Acetylene enters a cutting carriage through this connector on a brass valve block.

- Block: round socket 14 mm across and 5.3 mm deep, with a gas passage at its floor. The joint is permanent and tight.
- Hose: standard tail with a 60 degree nose, seating in a mouth 11 mm across. Its union nut is M16 x 1.5, left-handed, and covers 8 mm of thread.
- An oxygen connector stands parallel, 24 mm away centre to centre. Nobody may mistake one for the other.
- Users tighten the hose in service, and the joint in the block must not feel that torque.
- Gas: 0.5 bar, through a clear bore of at least 5 mm.
- The hose can pull sideways with 22 N, 40 mm above the block.
- One to a carriage, 1,500 a year.

I turn it from 17 mm hexagon brass C360, which machines cleanly and brazes into the brass block. The 13.94 mm shank enters the socket by 5 mm and leaves a thin gap for silver solder.

The hexagon stays on as a 5 mm collar above the block, so a second spanner can hold it while the hose nut is tightened. Its corners measure 19.6 mm, which fits the 24 mm spacing. A groove round the middle notches those corners, the usual sign of a left-hand fuel thread.

Thread and 60 degree cone are cut in one chucking, so the hose seats squarely. The thread is 9 mm long above a 3 mm relief. The bore is 6 mm. At the relief, 13.75 mm across, a 22 N pull at a 35 mm lever gives about 3 MPa.

CAD program (FreeCAD, mm):

```python
"""Fuel inlet."""

import math
import FreeCAD as App
import Part
from FreeCAD import Vector


def sin(angle):
    return math.sin(math.radians(angle))


def cos(angle):
    return math.cos(math.radians(angle))


def tan(angle):
    return math.tan(math.radians(angle))


def polar(r, angle, centre=(0, 0)):
    return (centre[0] + r * cos(angle), centre[1] + r * sin(angle))


def steps(z, *lands):
    """The wall of a turned piece or of its bore from z upward, as (radius, z). A land is (diameter, its upper end), then the chamfers at its lower and upper end; negative ones open a bore."""
    points = []
    for d, end, low, high in ((*land, 0, 0)[:4] for land in lands):
        points += [(d / 2 - low, z), (d / 2, z + abs(low))] if low else [(d / 2, z)]
        points += [(d / 2, end - abs(high)), (d / 2 - high, end)] if high else [(d / 2, end)]
        z = end
    return [p for p, q in zip(points, [None] + points) if p != q]


def turn(wall, bore):
    """Revolves the section between a wall and a bore."""
    points = [Vector(0, r, z) for r, z in [*wall, *bore[::-1]]]
    section = Part.Face(Part.makePolygon(points + points[:1]))
    return section.revolve(Vector(0, 0, 0), Vector(0, 0, 1), 360)


SOCKET_DEPTH = 5
INLET = (14, 16, 1.5, 17, 6, 11)
UNION_THREAD_L, UNION_HEX = 9, {12: 13, 16: 17}


def union_wall(shank, d, pitch, height, bore, mouth, fuel=False):
    """A fuel union has a left-hand thread, and a groove in its hexagon that says so."""
    # The collar is turned 0.5 larger in radius than the hexagon's corners, so its chamfers run out past them
    blank, top = UNION_HEX[d] / cos(30) + 1, height - UNION_THREAD_L - 2 * pitch
    collar = [(blank, top / 2 - 0.4, 1), (d + 0.6, top / 2 + 0.4), (blank, top, 0, 1.5)] if fuel else [(blank, top, 1, 1.5)]
    return steps(-SOCKET_DEPTH, (shank - 0.06, 0, 0.4), *collar, (d - 1.5 * pitch, height - UNION_THREAD_L), (d, height, 0, 0.7 * pitch))


def union_bore(shank, d, pitch, height, bore, mouth):
    return [(bore / 2, -SOCKET_DEPTH), (bore / 2, height - (mouth - bore) / 2 / tan(30)), (mouth / 2, height)]


def hexagon(across, z0, z1):
    points = [Vector(*polar(across / 2 / cos(30), 60 * k), z0) for k in range(6)]
    return Part.Face(Part.makePolygon(points + points[:1])).extrude(Vector(0, 0, z1 - z0))


size = INLET
fuel = True

nipple = turn(union_wall(*size, fuel), union_bore(*size))
nipple = nipple.common(hexagon(UNION_HEX[size[1]], -SOCKET_DEPTH - 1, size[3] + 1))

result = nipple
Part.show(result)
```
